At the rear of a hollow motor shaft, one small piece has to drive a brake disc and carry an encoder ring and a bearing. The machine has five such joints, so we need 25 a year.

Datum: the shaft's end, positive away from the motor.

- Shaft: 24.03 mm across from -8 to 0, with a 25 mm shoulder at -8 and a 20 mm bore.
- Brake disc: 2 mm thick, at -7 to -5, with a 27.1 mm hexagonal hole. It must float along the axis. The brake's body has a 32 mm bore and ends at +3.
- Magnetic encoder ring: 26.83 mm bore, bonded, at +2 to +5.
- Ball bearing: 17 x 23 x 4 mm, bonded, at +1 to +5. A 17 mm tube passes through it. The tube turns with the joint and carries an encoder ring of its own, 33 mm across, at +5.4 to +7.4, which the hub must not touch.

Brake torque is 1.5 N m, speed up to 3,750 rpm. A circuit board lies at +9.

The brake disc wants a 27 mm hexagon, and that is a bar size. The hub is therefore turned at both ends from hexagon bar, and its flats need no milling. Type 303 stainless turns well and is practically non-magnetic, which suits a piece inside a magnetic encoder ring.

The hexagon is 10 mm long, so the disc can slide. Its corners measure 31.2 mm, inside the brake's 32 mm bore.

A 24 mm bore, 8 mm long, is pressed onto the shaft with 0.03 mm of grip. A 1 mm lip, 20.5 mm inside, stops on the shaft's end and also seats the bearing from the other side.

The last 3 mm are turned to 26.8 mm for the encoder ring, with the bearing's 23.03 mm seat inside. Both leave 0.03 mm for the bond. The whole hub is 13 mm long.

The model, in FreeCAD:

```python
"""Large rotor hub. Pressed on the shaft's end. The brake disc floats on its hexagon; it carries the motor's encoder ring, and the bearing of the cable tube.
Drawn from the drive's output face at z = 0: the shaft's end lies at z = -100.5, and the brief's positive direction is -z."""

import math
import FreeCAD as App
import Part
from FreeCAD import Vector

BOND = 0.03  # play in a seat with retaining compound
STANDOFF = 6

gear_end = 44
seal = (25, 32, 4)
ball = (25, 37, 7)
winding = 5
tube_ball = (17, 23, 4)
hexagon = 27
brake = (66, 12)
stack = 18  # axes 1 and 2

front_bearing = gear_end + 2 + seal[2]
stack_at = front_bearing + ball[2] + winding - 1
rear_bearing = stack_at + stack + winding - 1
cap_end = rear_bearing + ball[2] + 1.5
brake_end = cap_end + brake[1]
shaft_end = brake_end - 3
board_at = brake_end + STANDOFF


def polar(radius, angle):
    return radius * math.cos(math.radians(angle)), radius * math.sin(math.radians(angle))


def bevelled(points):
    """An outline in which a corner's third number is its chamfer."""
    out = []
    for before, corner, after in zip(points[-1:] + points[:-1], points, points[1:] + points[:1]):
        for other in (before, after) if len(corner) > 2 else ():
            share = corner[2] / math.dist(corner[:2], other[:2])
            out.append(tuple(c + (o - c) * share for c, o in zip(corner[:2], other)))
        if len(corner) == 2:
            out.append(corner)
    return out


def outline(points):
    return Part.Face(Part.makePolygon(points + points[:1]))


def turned(points):
    """Revolves an outline of (diameter, z) about z."""
    face = outline([Vector(d / 2, 0, z) for d, z in points])
    return face.revolve(Vector(0, 0, 0), Vector(0, 0, 1), 360)


def prism(points, start, end):
    return outline([Vector(x, y, start) for x, y in points]).extrude(Vector(0, 0, end - start))


def rotor_hub_outline(outside):
    top, shoulder, end, lip = -cap_end - 1, 1 - brake_end, -brake_end - 2, tube_ball[1] - 2.5
    return bevelled([(ball[0] - 1, top, 0.4), (outside, top), (outside, shoulder), (hexagon - 0.2, shoulder), (hexagon - 0.2, end, 0.2), (tube_ball[1] + BOND, end, 0.2),
                     (tube_ball[1] + BOND, end + tube_ball[2]), (lip, end + tube_ball[2]), (lip, -shaft_end), (ball[0] - 1, -shaft_end)])


hub = turned(rotor_hub_outline(2 * hexagon))
hub = hub.common(prism([polar(hexagon / math.sqrt(3), 60 * k) for k in range(6)], -board_at, -cap_end))

result = hub.removeSplitter()
Part.show(result)
```
